One side of a camera drum hangs on this stub shaft, and the pan drive turns the drum through it. The drive must slip at about 0.74 N m. 150 a year.

z runs outward along the pan axis from the drum's middle:
- Drum: 12 mm bore, outer face at z 28.5. An M3 set screw presses on the shaft at z 21. Water must not creep in along the bore; a 9 × 1.5 O-ring is available.
- Shaft seal, 12 mm bore, z 29 to 33; bearing, 12 mm bore, z 33 to 38.
- Gear: 6 mm bore, 3.5 wide, inner face at z 39.6.
- Outside the gear: three disc springs in series with a 6.2 mm bore, 12.5 mm outside, 2.45 high when they press with 550 N, then a 1 mm washer and a thin M6 × 0.75 nut, 3 mm high.
- The cover's inside is at z 50.2.

Greased friction is 0.12. Between drum and seal there is sewage.

The seal's lip runs on the shaft in dirty water, so the steel must be both stainless and hard: 420, turned, then hardened to at least 50 HRC and ground along the whole 12 mm shank, since hardening warps it and drum and bearing fit there too. Bar that is bought quenched and tempered has only about 30 HRC, and a seal's lip wants 45 or more.

The clutch shapes the outer end. A collar 24 mm across gives the gear a friction face at z 39.6. The springs press the gear on it near 5.6 mm radius. On the gear's other side nothing keys the springs to the shaft, so they slide on one another first, at their inner edges near 3.2 mm. At 550 N the clutch thus slips at 550 × 0.12 × (5.6 + 3.2) mm = 0.58 N m, which is 0.16 too little. The nut must be tightened further, to about 740 / (0.12 × 8.8) = 700 N, with the springs near 2.3 high. Set it by the measured slip torque and secure it with thread lock, since slipping can undo it. A smaller step, 14.4 mm across, touches the bearing's inner ring only, so the collar clears the outer one.

A ground 5.96 mm seat guides gear and springs; the thread starts at z 45.7, beyond them. The shaft ends at z 49.8, just past the nut and 0.4 mm inside the cover.

In the drum, a groove 2 mm wide takes the O-ring at z 26. A flat at the inner end gives the set screw a face to press on, so the shaft can't turn in the drum.

The part in CadQuery (millimetres):

```python
"""Drive trunnion."""

import cadquery as cq

LEAD = 0.5  # lead-in chamfer
PLAY = 0.04  # off the shaft of a slip or running fit
CHEEK_OUT = 38
TRUNNION_D = 12
TRUNNION_END = 19
TRUNNION_FLAT = 5.3
PAN_GEAR_X = 39.6
PAN_GEAR_BORE = 6

TRUNNION_RING_Z = 26
CLUTCH_END = 49.8
CLUTCH_R = 12

r, groove = TRUNNION_D / 2 - 0.01, TRUNNION_D / 2 - 1.2
seat = (PAN_GEAR_BORE - PLAY) / 2

shank = [
    (0, TRUNNION_END),
    (r, TRUNNION_END),
    (r, TRUNNION_RING_Z - 1),
    (groove, TRUNNION_RING_Z - 1),
    (groove, TRUNNION_RING_Z + 1),
    (r, TRUNNION_RING_Z + 1),
    (r, CHEEK_OUT),
    (7.2, CHEEK_OUT),
]
collar = [(7.2, CHEEK_OUT + 0.4), (CLUTCH_R, CHEEK_OUT + 0.4), (CLUTCH_R, PAN_GEAR_X)]  # the clutch's friction face
spigot = [(seat, PAN_GEAR_X), (seat, CLUTCH_END), (0, CLUTCH_END)]  # the seat guides gear and springs; M6 x 0.75 beyond them

trunnion = (
    cq.Workplane("XZ")
    .polyline(shank + collar + spigot)
    .close()
    .revolve(360, (0, 0, 0), (0, 1, 0))
    .faces("<Z or >Z")
    .edges()
    .chamfer(LEAD)
    .edges(cq.selectors.RadiusNthSelector(-1))
    .edges(">Z")
    .chamfer(0.2)
)

flat = cq.Workplane("XY", origin=(TRUNNION_FLAT + 1, 0, TRUNNION_END)).box(
    2, TRUNNION_D, 4.5, centered=(True, True, False)
)

result = trunnion.cut(flat)
```
